- Two of these plates, 26 mm apart, form one bell crank behind a rover's body. The crank passes force between a screw actuator and a link to the wheel rocker.
- Datum: the centre of the crank's hub. The hub's end is 25.06 mm across and is pressed into the plate.
- Actuator pin: 12 mm, 100 mm straight below the hub; it must fit without shake.
- Link bolt: M12, 280 mm outboard of the hub and 30 mm above it.
- Load: the actuator pushes or pulls 6 kN, shared by the two plates. The link answers with about 2.2 kN.
- The crank swings up to 37° each way, slowly, outdoors in wet grit.
- 20 plates a year.

Three holes are fixed; the shape between them is free. I cut it by laser from 6.35 mm 6061-T6, which needs no tooling for 20 plates a year.

- The hub seat is reamed to 25 mm, for 0.06 mm of press, and the actuator's hole to 12 mm. The link bolt only clamps a ball, so its hole is 12.2 mm as cut.
- The long arm works hardest. Each plate takes 1.1 kN from the link, and 199 mm inboard of the bolt the arm is 48 mm deep: 1,100 × 199 / (6.35 × 48² / 6) = 90 MPa, a third of the alloy's yield.
- A hollow of 125 mm radius joins the two arms, so there is no sharp inner corner to start a crack.
- Further out the long arm deepens, then narrows to a 17 mm radius round the link bolt.
- The outline is symmetrical through its thickness, so one plate serves both faces and both sides.

The part in build123d (millimetres):

```python
"""Crank plate."""

from math import acos, atan2, cos, degrees, dist, radians, sin
from build123d import *

T6 = 6.35
CRANK_TIP = (280, 30)
CRANK_DROP = 100
PIN_D = 12
CRANK_HUB_SEAT = 25


def polar(r, angle, centre=(0, 0)):
    return centre[0] + r * cos(radians(angle)), centre[1] + r * sin(radians(angle))


def heading(a, b):
    return degrees(atan2(b[1] - a[1], b[0] - a[0]))


def normals(circles):
    """The direction of the outward normal on the tangent from each circle (x, y, r) to the next; r is negative in a hollow."""
    return [heading(a, b) - degrees(acos((a[2] - b[2]) / dist(a[:2], b[:2]))) for a, b in zip(circles, circles[1:] + circles[:1])]


def wrapped(circles, plane=Plane.XY):
    """A sketch whose edge runs anticlockwise round the circles like a belt."""
    ways = normals(circles)
    with BuildSketch(plane) as sketch:
        with BuildLine():
            for k, (c, after) in enumerate(zip(circles, circles[1:] + circles[:1])):
                turn = (ways[k] - ways[k - 1]) % 360 - 360 * (c[2] < 0)
                if c[2]:
                    ThreePointArc(*[polar(c[2], ways[k - 1] + turn * f, c) for f in (0, 0.5, 1)])
                Line(polar(c[2], ways[k], c), polar(after[2], ways[k], after))
        make_face()
    return sketch.sketch


def plate(sketch, thick, mode=Mode.ADD):
    extrude(sketch, thick, dir=(0, 0, 1), mode=mode)


def boss(d, z0, z1, at=((0, 0),), mode=Mode.ADD):
    with Locations(*[(x, y, (z0 + z1) / 2) for x, y in at]):
        Cylinder(d / 2, abs(z1 - z0), mode=mode)


def bore(d, z0, z1, at=((0, 0),)):
    boss(d, z0, z1, at, Mode.SUBTRACT)


with BuildPart() as part:
    plate(wrapped([(0, -CRANK_DROP, 17), (150, -85, -125), (*CRANK_TIP, 17), (160, 48, 60), (0, 0, 28)]), T6)
    bore(CRANK_HUB_SEAT, 0, T6)
    bore(PIN_D, 0, T6, [(0, -CRANK_DROP)])
    bore(12.2, 0, T6, [CRANK_TIP])

result = part.part
```
